Two posts hold up the motor end of a sheet steel hood on our vacuum pump. Each stands on the rim of the pump's iron end plate and reaches to the underside of the hood.

Heights are from the shaft's axis. The seat is a flat of 17 mm diameter at 95 mm, sunk about 8 mm into the rim, with an M8 thread 14 mm deep in its middle. The hood's underside lies at 168.5 mm. An M6 x 12 screw comes down through a 1.6 mm washer and the 1.5 mm sheet.

Fitters take the hood off for service, so the upper screw is undone often and the post must stay put. The load is small: the hood weighs about 6 kg, shared with two screws at its other end. The air is warm, at times damp, and the pump vibrates. With 400 pumps a year, we need 800 posts.

I turn the post from 13 mm hexagon bar in free-cutting steel. The bar already has its spanner flats, so only the stud, the relief and the upper thread are left to cut. Across its corners the hexagon measures 15 mm, which fits the 17 mm seat with 1 mm to spare all round.

The body is 73.5 mm long, the distance from seat to hood. Below it an M8 stud of 12 mm stays clear of the bottom of the 14 mm thread, so the shoulder tightens on the seat. A relief of 6.2 x 2.5 mm under the shoulder ends the thread cleanly and leaves 9.5 mm of stud for the iron.

The M6 thread on top is 12 mm deep; the hood's screw uses 8.9 mm of it. The larger lower thread, put in with thread locker, holds when the M6 screw is undone. Zinc plating protects the steel in damp air.

The part in OpenSCAD (millimetres):

```openscad
// Hood post. Hexagon spacer from the drive end plate up to the hood.
// Origin in the shoulder that stands on the seat, 95 above the shaft's axis; z points up to the hood

$fn = 96;
eps = 0.01;

DRILL_POINT = 140;
RUN_OUT = 3;  // a blind thread is drilled so many pitches deeper
M6 = [6, 1];
M8 = [8, 1.25];
HOOD_T = 1.5;
HOOD_TOP = 170;
POST_Z = 95;
POST_FLATS = 13;
POST_STUD_L = 12;
POST_RELIEF = [6.2, 2.5];  // diameter, length

POST_H = HOOD_TOP - HOOD_T - POST_Z;

// A blind tapped hole down from the origin, with the drill's run-out and point.
module tapped(thread, depth) {
    drill_d = thread[0] - thread[1];
    drill_depth = depth + RUN_OUT * thread[1];
    tip_depth = drill_depth + drill_d / 2 / tan(DRILL_POINT / 2);
    rotate_extrude()
        polygon([
            [0, -tip_depth],
            [drill_d / 2, -drill_depth],
            [drill_d / 2, -depth],
            [thread[0] / 2, -depth],
            [thread[0] / 2, eps],
            [0, eps]
        ]);
}

module hexagon(flats, h) {
    cylinder(h = h, r = flats / 2 / cos(30), $fn = 6);
}

// A chamfered stud down from the origin, with a thread relief at its root.
module stud(d, length, relief) {
    rotate_extrude()
        polygon([
            [0, -length],
            [d / 2 - 1, -length],
            [d / 2, 1 - length],
            [d / 2, -relief[1]],
            [relief[0] / 2, -relief[1]],
            [relief[0] / 2, eps],
            [0, eps]
        ]);
}

difference() {
    union() {
        hexagon(POST_FLATS, POST_H);
        stud(M8[0], POST_STUD_L, POST_RELIEF);
    }
    translate([0, 0, POST_H])
        tapped(M6, 12);
}
```
